- The pad on which the tubes of a hand-held leather punch finish their cut.
- Datum: the flat outer face of the jaw that carries it, and the axis of a 3.5 mm hole there. The face is flat over a width of 4.5 mm and rounds away beyond. The jaw wall is 2 mm thick, with free space behind it.
- At the end of the stroke the cutting edge stands 3.5 mm above the datum face and parallel to it. This contact stops the tool.
- Edges are hardened steel rings, 2.1 to 4.6 mm in outside diameter, and may land up to 1 mm off the axis. They must not be blunted.
- Load: up to 850 N, straight down.
- It must not fall out or rattle; no welding, no adjustment at assembly.
- Yearly need: 100,000.

The pad has to give way before a hardened edge does, so it is brass, C260. Brass also cold heads well, which makes head and stem in one piece with little waste.

The head is 3.5 mm high, as the end of the stroke fixes. The largest edge, landing 1 mm off, covers a 6.6 mm circle. A 9 mm head with a 0.4 mm edge radius leaves an 8.2 mm flat for it.

The jaw is flat over only 4.5 mm of that width, so the sides of the head overhang it. This is a weak spot, to be tested at 850 N.

The 3.4 mm stem passes through the hole. Its hollow end is rolled out to 5 mm behind the wall, which holds the pad tight without a thread or a weld.

CAD program (FreeCAD, mm):

```python
"""Anvil."""

import FreeCAD as App
import Part
from FreeCAD import Vector

SHEET = 2
RIVET_PLAY = 0.1
ANVIL_D, ANVIL_H = 9, 3.5
ANVIL_HOLE = 3.5
ROLL_LAND, ROLL_SHAPE = 0.3, 0.35  # a rolled bead's straight side, and its crown to its width
HOLLOW, FLOOR_SHAPE = 0.3, 0.3  # depth of a rivet's hollow, and of its cone to its bore
ANVIL_RIVET = (ANVIL_D, ANVIL_H, 0.4, [(ANVIL_HOLE - RIVET_PLAY, SHEET)], 1.8, 5)


def rolled_end(z, bore, roll_d):
    """The bead of a tube's end, rolled outward over a face at z."""
    land = z + ROLL_LAND
    crown = land + (roll_d - bore) / 2 * ROLL_SHAPE
    inner, outer = Vector(bore / 2, 0, land), Vector(roll_d / 2, 0, land)
    arc = Part.Arc(inner, Vector((bore + roll_d) / 4, 0, crown), outer).toShape()
    sides = Part.makePolygon([outer, Vector(roll_d / 2, 0, z), Vector(bore / 2, 0, z), inner])
    profile = Part.Face(Part.Wire([arc] + sides.Edges))
    return profile.revolve(Vector(0, 0, 0), Vector(0, 0, 1), 360)


def hollow_rivet(head_d, head_h, edge_r, shank, bore, roll_d):
    """A rivet as set: the head below z = 0, then its shank, then the hollow end rolled over."""
    grip = shank[-1][1]
    head = Part.makeCylinder(head_d / 2, head_h, Vector(0, 0, -head_h))
    head = head.makeFillet(edge_r, [e for e in head.Edges if e.BoundBox.ZMax < -head_h / 2])
    points = [(0, 0), (shank[0][0] / 2, 0), *((d / 2, z) for d, z in shank), (bore / 2, grip),
              (bore / 2, grip - HOLLOW), (0, grip - HOLLOW - bore * FLOOR_SHAPE), (0, 0)]
    profile = Part.Face(Part.makePolygon([Vector(x, 0, z) for x, z in points]))
    stem = profile.revolve(Vector(0, 0, 0), Vector(0, 0, 1), 360)
    return head.fuse(stem).fuse(rolled_end(grip, bore, roll_d)).removeSplitter()


result = hollow_rivet(*ANVIL_RIVET)
Part.show(result)
```
